Twelve electrical units of a driverless truck, 7 kg together, the largest 180 x 90 and 150 x 116, need one carrier that can be wired on the bench and then hung on spacers 15 ahead of a steel bulkhead. Each unit has two M4 screws; a circuit board stands on four M3 spacers, 150 x 100 apart, and a cable rail on three M5 ones. From the truck's middle and the floor, the bulkhead's M6 points are 323 left at 1134, 325 left at 897, 66 left at 718, and on the right 173 at 1134, 176 at 887 and 150 at 718; a battery fills the left from 100 outward up to 867, a pump stands from 195 right, air slots open above 1150, cables cross the carrier's top, and 300 are built yearly.

The carrier takes the room that battery and pump leave, so it is an L: 520 wide above the battery, from 885 up, and 263 wide beside it, down to 706. Its right edge is at 185, 10 short of the pump, and its top at 1145 keeps the air slots open. The top edge dips to 1128 over most of its width, where the cables cross.

I choose 4 mm 5052 aluminium. It spreads the controllers' heat, and at 4 mm it still holds M3, M4 and M5 threads, so every unit screws on from the front with no nuts behind. That is what makes bench wiring possible.

All holes and the outline come from one laser program, and the sheet stays flat. Six 6.6 mm holes take the M6 screws into the spacers. The sheet is left bare, so no paint on it hinders the heat.

The model, in FreeCAD:

```python
"""Panel, drawn lying flat: x runs to the right from the truck's middle, y is the height above the floor (called z in the list of units), and the units stand on the upper face."""

import math

import FreeCAD as App
import Part
from FreeCAD import Vector


def corners(width, height, centre=(0, 0)):
    return [(centre[0] + sx * width / 2, centre[1] + sy * height / 2) for sx in SIDES for sy in SIDES]


CLEAR = {3: 3.4, 4: 4.5, 5: 5.5, 6: 6.6, 8: 9, 10: 11, 12: 13.5, 16: 17.5}  # ISO 273 medium
SIDES = (1, -1)  # right, left
PANEL_T = 4
PANEL_OUTLINE = [(-335, 1145, 8), (-310, 1145, 6), (-310, 1128, 4), (160, 1128, 4), (160, 1145, 6), (185, 1145, 8), (185, 706, 8), (-78, 706, 8), (-78, 885, 8), (-335, 885, 8)]
PANEL_SCREWS = [(-323, 1134), (-325, 897), (173, 1134), (176, 887), (-66, 718), (150, 718)]
MODULES = {  # x, z, width, height, depth; numbers of fins and studs; one keyed socket for each cable
    "Traction controller": (30, 805, 150, 116, 58, 9, 5, ("bus in", "torque off", "encoder", "bus out")),
    "Steering drive": (148, 805, 70, 116, 45, 4, 2, ("bus in", "bus out", "torque off", "servo")),
    "Pump fuse": (-298, 944, 36, 76, 34, 0, 2, ()),
    "Pump contactor": (-246, 944, 52, 76, 62, 0, 2, ("coil",)),
    "Main fuse": (-194, 944, 36, 76, 34, 0, 2, ("tap",)),
    "Main contactor": (-142, 944, 52, 76, 62, 0, 2, ("coil",)),
    "DC converter": (-58, 944, 100, 62, 36, 6, 0, ("plus", "minus", "fan", "computer", "board", "on", "safety", "switch")),
    "Network switch": (42, 944, 84, 62, 32, 0, 0, ("supply", "computer", "lidar", "aerial", "safety")),
    "Sounder": (112, 944, 40, 40, 36, 0, 0, ("supply",)),
    "Steering fuse": (154, 944, 30, 62, 30, 0, 2, ()),
    "Navigation computer": (-250, 1067, 160, 90, 56, 11, 0, ("supply", "network", "screen", "bus out", "bus in")),
    "Safety controller": (93, 1067, 180, 90, 60, 0, 0, (
        "carriage", "left scanner", "left stop", "supply", "network", "main contactor", "pump contactor", "brake in", "valve in", "pump in", "height", "reset", "motor encoder", "brake",
        "traction off", "front scanner", "contact edge", "steering off", "steering encoder", "valve", "pump", "right stop", "right scanner")),
}
MODULE_EAR = 7
LOOM_SCREWS = [(-270, 1002), (150, 1002), (121, 888)]
BOARD_AT = (-83, 1067)
BOARD_SIZE = (160, 110, 1.6)
BOARD_HOLES = corners(BOARD_SIZE[0] - 10, BOARD_SIZE[1] - 10)


def outline(points):
    """A polygon with square corners; the third number rounds that corner."""
    arcs = []
    for i, (x, y, radius) in enumerate(points):
        corner = Vector(x, y, 0)
        x0, y0, _ = points[i - 1]
        x1, y1, _ = points[(i + 1) % len(points)]
        before = (Vector(x0, y0, 0) - corner).normalize()
        after = (Vector(x1, y1, 0) - corner).normalize()
        middle = corner + (before + after) * (radius * (1 - math.sqrt(0.5)))
        arcs.append((corner + before * radius, middle, corner + after * radius))
    edges = []
    for i, arc in enumerate(arcs):
        edges.append(Part.LineSegment(arcs[i - 1][2], arc[0]).toShape())
        edges.append(Part.Arc(*arc).toShape())
    return Part.Face(Part.Wire(edges))


def pierce(diameter, points, thickness):
    """Cutters for round holes."""
    return [Part.makeCylinder(diameter / 2, thickness + 2, Vector(x, y, -1)) for x, y in points]


def slab(shape, thickness, *drilled):
    """A flat piece from its outline and (diameter, points) for each size of hole."""
    piece = shape.extrude(Vector(0, 0, thickness))
    holes = []
    for diameter, points in drilled:
        holes += pierce(diameter, points, thickness)
    return piece.cut(holes)


def module_ears(name):
    _, _, width, height, *_ = MODULES[name]
    return [(side * (width / 2 - 10), side * (height / 2 + MODULE_EAR)) for side in SIDES]


def module_screws():
    return [(MODULES[name][0] + x, MODULES[name][1] + z) for name in MODULES for x, z in module_ears(name)]


board = [(BOARD_AT[0] + x, BOARD_AT[1] + z) for x, z in BOARD_HOLES]

result = slab(outline(PANEL_OUTLINE), PANEL_T, (CLEAR[6], PANEL_SCREWS), (5, LOOM_SCREWS), (4, module_screws()), (3, board))
Part.show(result)
```
